This upright ties together most of what hangs in the middle of a tracked beach robot. Places are (x, z) in mm: x forward of the track's sprung bogie, z above the sand.

- Lies flat on the inner sides of two 6061 aluminium rails, each 30 high, with axes at z 265 and 403.
- Must clear a cross tube, 30 square with its axis at (-110, 265), which butts against the lower rail's inner side.
- Bogie guide on the outer side: four M5 screws at (±28, 150) and (±28, 182). It pushes up with as much as 660 N, 53 outside the part's outer face.
- Pick-up head: an M8 screw at (-140, 670) into the end of its cross rod; up to 500 N rearward and 650 N upward.
- Bin cradle: an M6 stud at (-112, 335).
- Covers: M5 screws at (-84, 500), (-123, 471) and (-84, 471).
- Hood's gas spring, 50 N: M5 at (10, 570).
- Salt and sand. Ten a year, and no press tools.

Every interface lies in one plane, so a single flat plate can serve them all. I cut it by laser from 6061 plate, drill and tap it, and weld it to the rails.

The bogie sets the thickness. Its 660 N acts 57 mm from the plate's middle and bends the foot by 38 N m. The foot is 84 wide below the lower rail; at 8 thick its modulus is 84 x 8² / 6 = 896 mm³, which gives 42 MPa beside the weld. At 5 thick it would be over 100, too much for welded 6061.

Eight millimetres also hold M5 threads, so covers, guide and gas spring need no nuts. The rod's screw and the cradle's stud pass through plain holes of 8.4 and 6.6.

Above the rails the plate leans back to reach the rod. Two windows take out metal between the load paths and leave struts 26 to 34 wide around the upper one.

The part in CadQuery (millimetres):

```python
"""Middle leg, drawn lying flat: x is the robot's x, y is the height above the sand, and z runs through the plate's thickness."""

import math
import cadquery as cq


def polar(centre, radius, degrees):
    return centre[0] + radius * math.cos(math.radians(degrees)), centre[1] + radius * math.sin(math.radians(degrees))


def corners(length, width, centre=(0, 0)):
    return [(centre[0] + a * length / 2, centre[1] + b * width / 2) for a in (-1, 1) for b in (-1, 1)]


CLEAR = {3: 3.4, 4: 4.5, 5: 5.5, 6: 6.6, 8: 9, 10: 10.5, 12: 12.5}  # clearance holes
BAND_SCREWS = [(-280, 500), (-84, 500)]
PANEL_SCREWS = [(-280, 471), (-123, 471), (-84, 471), (215, 471)]
STAY_FOOT = (10, 570)
PLATE = 8
GUIDE_SCREWS = corners(56, 32, (0, 166))
FOOT_SHAFT = (160, 150)
INCLINE = 60


def on_conveyor(along, above=0):
    return polar(polar(FOOT_SHAFT, along, 180 - INCLINE), above, 90 - INCLINE)


HEAD_PIVOT = on_conveyor(600)
FRONT_MOUNTS = [(-112, 335)]


def profile(points):
    """A face through points (x, y, corner radius)."""
    outline = [p[:2] for p in points]
    flat = cq.Sketch().polygon([*outline, outline[0]])
    for x, y, radius in points:
        flat = flat.reset().vertices(cq.selectors.NearestToPointSelector((x, y, 0))).fillet(radius)
    return flat.reset()


def plate(points):
    return cq.Workplane("XY").placeSketch(profile(points)).extrude(PLATE)


leg = (
    plate([(-42, 136, 10), (42, 136, 10), (42, 285, 20), (-36, 430, 40), (34, 580, 16), (-164, 706, 18), (-138, 440, 40), (-132, 316, 12), (-42, 290, 12)])
    .cut(plate([(-52, 465, 6), (-6, 574, 10), (-130, 646, 10), (-117, 516, 10), (-68, 516, 10)]))
    .cut(plate([(-90, 328, 8), (4, 300, 8), (-40, 382, 8), (-90, 382, 8)]))
)
leg = (
    leg.faces(">Z")
    .workplane(origin=(0, 0, PLATE))
    .pushPoints([HEAD_PIVOT])
    .hole(8.4)
    .pushPoints(FRONT_MOUNTS)
    .hole(CLEAR[6])
    .pushPoints([*GUIDE_SCREWS, BAND_SCREWS[1], *PANEL_SCREWS[1:3], STAY_FOOT])
    .hole(5)
)

result = leg
```
